- A black trim panel for the upper rear of a silver prosthetic forearm; it frames the button panel. 200 a year, each fitted to one wearer's forearm.
- Positions count from the wrist axis, x negative toward the elbow.
- It is bonded on the forearm's tapering skin. Half width, bottom and top of that skin: 32.5, -35.5, 29.4 mm at x = -157; 28.5, -30.2, 27.2 mm at -100; 25.3, -26, 24.7 mm at -50.
- The button panel is 47 x 21 mm with 6.5 mm corners, centred at x = -104, 41° from the top toward the little finger. It is fitted afterwards, from outside.
- The panel goes on from the wrist end.
- No working load; knocks, sleeves and light splashes.

The panel must match a skin that differs for every wearer, so it is printed in PA12 from the same scan data. As a separate piece it is painted black by itself, and the colour edge needs no masking on the silver forearm.

It is 1.45 mm thick and leaves 0.05 mm for adhesive. The forearm narrows toward the wrist, so the panel slides on from there and fits closely only at its final place.

The outline is a smooth curve drawn on a plane rolled 30° toward the little finger, the side on which the buttons lie. It runs from about x = -157 to -70 and leaves a frame of up to about 10 mm in front of the button panel. That opening has 0.25 mm of play all round. The outer rim is rounded to 0.8 mm so that it doesn't catch a sleeve.

CAD program (CadQuery, mm):

```python
"""Rear panel."""

import math
import cadquery as cq

BOND = 0.1
ARM = [(-232, 29, -21.5, 29), (-214, 31, -23.5, 32), (-200, 33, -29.5, 37.3), (-188, 34, -35, 36.8), (-172, 34, -36.8, 33),
       (-157, 32.5, -35.5, 29.4), (-138, 31.3, -34, 28.7), (-100, 28.5, -30.2, 27.2), (-50, 25.3, -26, 24.7), (-2, 22.5, -22.5, 22.5)]
PANEL_WALL = 1.5
RIM_R = 0.8
ROLL = 30  # the panel's outline is drawn on a plane rolled toward the little finger
REAR_PANEL = [(-154.5, 45), (-156, 30), (-157, 22), (-156, 13.5), (-153, 4), (-147, -4.2), (-135.6, -9), (-121.5, -7), (-107, -0.5),
              (-97, 6.3), (-87, 13.4), (-77.3, 20.4), (-70.5, 26), (-68, 33), (-68, 45)]
BEZEL_AT, BEZEL_LENGTH, BEZEL_WIDTH = (-104, -41), 47, 21


def blend(rows, place):
    """The row at a place, on cubics through the given rows that never overshoot them."""
    k = min(max(sum(r[0] <= place for r in rows) - 1, 0), len(rows) - 2)
    step = rows[k + 1][0] - rows[k][0]
    t, row = (place - rows[k][0]) / step, []
    for i in range(len(rows[0])):
        rates = [(rows[j + 1][i] - rows[j][i]) / (rows[j + 1][0] - rows[j][0]) for j in (max(k - 1, 0), k, min(k + 1, len(rows) - 2))]
        p, q = (2 * a * b / (a + b) if a * b > 0 else 0 for a, b in zip(rates, rates[1:]))
        row.append(rows[k][i] + t * t * (3 - 2 * t) * (rows[k + 1][i] - rows[k][i]) + step * t * (1 - t) * ((1 - t) * p - t * q))
    return row


def section(rows, x, grow=0):
    """Half width, bottom and top at x, moved outward by grow."""
    row, before, after = (blend(rows, x + dx) for dx in (0, -1, 1))
    return [row[i] + way * grow * math.hypot(1, (after[i] - before[i]) / 2) for i, way in ((1, 1), (2, -1), (3, 1))]


def on_section(x, sizes, angle):
    """The point of an elliptic section, so many degrees from the top."""
    half, bottom, top = sizes
    dz, dy = math.cos(math.radians(angle)), math.sin(math.radians(angle))
    reach = 1 / math.hypot(dy / half, dz / ((top - bottom) / 2))
    return cq.Vector(x, reach * dy, (bottom + top) / 2 + reach * dz)


def on_skin(rows, x, angle, grow=0):
    """A plane on a skin, so many degrees from the top: x along it, z out of it."""
    def point(dx, turn):
        return on_section(x + dx, section(rows, x + dx, grow), angle + turn)
    ahead, around = point(1, 0) - point(-1, 0), point(0, 1) - point(0, -1)
    return cq.Plane(origin=point(0, 0), xDir=ahead, normal=ahead.cross(around))


def skin(rows, grow=0, ends=None, stations=28, points=32):
    """A smooth solid through the rows."""
    x0, x1 = ends or (rows[0][0], rows[-1][0])
    wires = []
    for k in range(stations):
        t = k / (stations - 1)
        x = x0 + (x1 - x0) * (t - math.sin(2 * math.pi * t) / 10)
        sizes = section(rows, x, grow)
        fine = [on_section(x, sizes, 180 + a) for a in range(361)]
        run = [0]
        for a, b in zip(fine, fine[1:]):
            run.append(run[-1] + (b - a).Length)
        ring = []
        for j in range(points):
            s = run[-1] * j / points
            i = sum(r <= s for r in run) - 1
            ring.append(on_section(x, sizes, 180 + i + (s - run[i]) / (run[i + 1] - run[i])))
        edge = cq.Edge.makeSpline(ring, periodic=True, parameters=list(range(points + 1)))
        wires.append(cq.Wire.assembleEdges([edge]))
    return cq.Workplane(obj=cq.Solid.makeLoft(wires))


def arm_skin(grow):
    return skin(ARM, grow, (ARM[0][0], 0), 36, 20)


def bezel_outline(grow):
    return cq.Sketch().rect(BEZEL_LENGTH + 2 * grow, BEZEL_WIDTH + 2 * grow).vertices().fillet(6.5 + grow).reset()


rear = (
    cq.Workplane("XZ")
    .workplane(offset=-50)
    .spline(REAR_PANEL)
    .close()
    .extrude(100)
    .rotate((0, 0, 0), (1, 0, 0), ROLL)
)
bezel = (
    cq.Workplane(on_skin(ARM, *BEZEL_AT))
    .workplane(offset=-8)
    .placeSketch(bezel_outline(0.25))
    .extrude(13)
)

panel = arm_skin(PANEL_WALL).intersect(rear).cut(arm_skin(BOND / 2))
# Blends the long edges of the outer skin
panel = panel.faces().sort(lambda face: face.Area())[-1].edges().fillet(RIM_R)
panel = panel.cut(bezel)

result = panel
```
